- Closes the dust bin of a robot vacuum; the user sees how full it is, and opens it by hand to empty it.
- Datum: robot centre on the floor, mm.
- Bin: rim at z 60.5, 116 wide, y −45.5 to 86, corner radius 12, wall 1.5. A lug 8 wide stands 1 out from each side at y −12, from the rim down to z 52.
- Filter: 54 across at (0, 55), top z 49.5; it must not lift off.
- Robot's lid: its underside, at z 65 when shut, holds the bin down against a seal that pushes up with 1.2 N.
- Finger scoops in the robot give 20 of room beside the lugs.
- Emptied about daily; dry dust, sometimes rinsed.
- 200,000 a year.

Seeing the dust calls for a clear plastic, and daily opening calls for one that bends without cracking. PC does both, so the latches are moulded in one piece with the 1.5 mm plate.

Each latch is an arm about 1.2 thick and 8.7 long that hooks under a lug. Passing the lug bends it about 0.9 mm, a strain of 1.5 × 1.2 × 0.9 / 8.7² = 2 %, for a moment only. A window above each barb lets the mould form it without a slide. The arms stand in the finger scoops, where a thumbnail can pull them outward.

A lip 3.5 mm deep fits inside the bin's wall with 0.15 mm of play. Two ribs on top rise to z 65 and meet the lid, so the lid's pressure reaches the seal. Below, a small cross ends 0.5 mm above the filter and keeps it in place.

The part in CadQuery (millimetres):

```python
"""Bin cover."""

import cadquery as cq

WALL, THIN, DRAFT = 2.0, 1.5, 0.6
TOP = 67.0
FAN_Y = 55.0
BIN_W = 116.0
BIN_Y = (-45.5, 86.0)
BIN_CORNER = 12.0
BIN_TOP = 60.5
BIN_DRAFT = 1.0
FILTER_Z = 46.0
MESH_T = 2.0
SCOOP_Y = -12.0
LATCH_W, LATCH_Z, LUG = 7.0, 52.0, 1.0


def drafted(x, y, z0, z1, angle=DRAFT, r=0.0):
    """A block over the spans x and y from z0 to z1, drawn in toward z1, with round corners if r is given."""
    sketch = cq.Sketch().rect(x[1] - x[0], y[1] - y[0])
    if r:
        sketch = sketch.vertices().fillet(r).reset()
    start = cq.Plane(
        origin=(sum(x) / 2, sum(y) / 2, z0), xDir=(1, 0, 0), normal=(0, 0, z1 - z0)
    )
    return cq.Workplane(start).placeSketch(sketch).extrude(abs(z1 - z0), taper=angle)


def bin_block(grow, z0, z1, angle):
    """A drafted block with the bin's outline, grown all round."""
    half = BIN_W / 2 + grow
    return drafted(
        (-half, half), (BIN_Y[0] - grow, BIN_Y[1] + grow), z0, z1, angle, BIN_CORNER + grow
    )


def latch_window():
    """The opening over a latch's barb; x runs outward from the bin's rim."""
    half = LATCH_W / 2 + 0.5
    return drafted((-0.12, LUG + 0.3), (-half, half), BIN_TOP + THIN, LATCH_Z - 0.2)


def cover_latch():
    """Hooks under the bin's lug; a thumbnail pulls it outward."""
    low = LATCH_Z - 2.2
    half = LATCH_W / 2
    ramp = (
        cq.Workplane("XZ")
        .polyline([(-0.1, low + 1.8), (LUG + 0.4, low - 0.2), (-0.1, low - 0.2)])
        .close()
        .extrude(LATCH_W, both=True)
    )
    return (
        drafted((-2, LUG + 1.7), (-half - 2.5, half + 2.5), BIN_TOP, BIN_TOP + THIN, 2)
        .union(drafted((0.05, LUG + 1.5), (-half, half), BIN_TOP, low))
        .cut(ramp)
    )


def make_bin_cover():
    top, lip_low = BIN_TOP + THIN, BIN_TOP - 3.5
    cover = (
        bin_block(0, BIN_TOP, top, 2)
        .union(bin_block(-THIN - 0.15, BIN_TOP, lip_low, BIN_DRAFT))
        .cut(bin_block(-THIN - 1.4, lip_low, BIN_TOP, 1))
    )
    for y in (SCOOP_Y, FAN_Y):
        cover = cover.union(drafted((-28, 28), (y - 0.8, y + 0.8), top, TOP - WALL, 2, 0.6))  # the lid bears on these
    for w, l in ((6, 1.3), (1.3, 6)):
        cover = cover.union(
            drafted((-w / 2, w / 2), (FAN_Y - l / 2, FAN_Y + l / 2), BIN_TOP, FILTER_Z + THIN + MESH_T + 0.5)
        )  # shuts the filter in
    latch = cover_latch().translate((BIN_W / 2, SCOOP_Y, 0))
    window = latch_window().translate((BIN_W / 2, SCOOP_Y, 0))
    return (
        cover.union(latch)
        .union(latch.mirror("YZ"))
        .cut(window)
        .cut(window.mirror("YZ"))
    )


result = make_bin_cover()
```
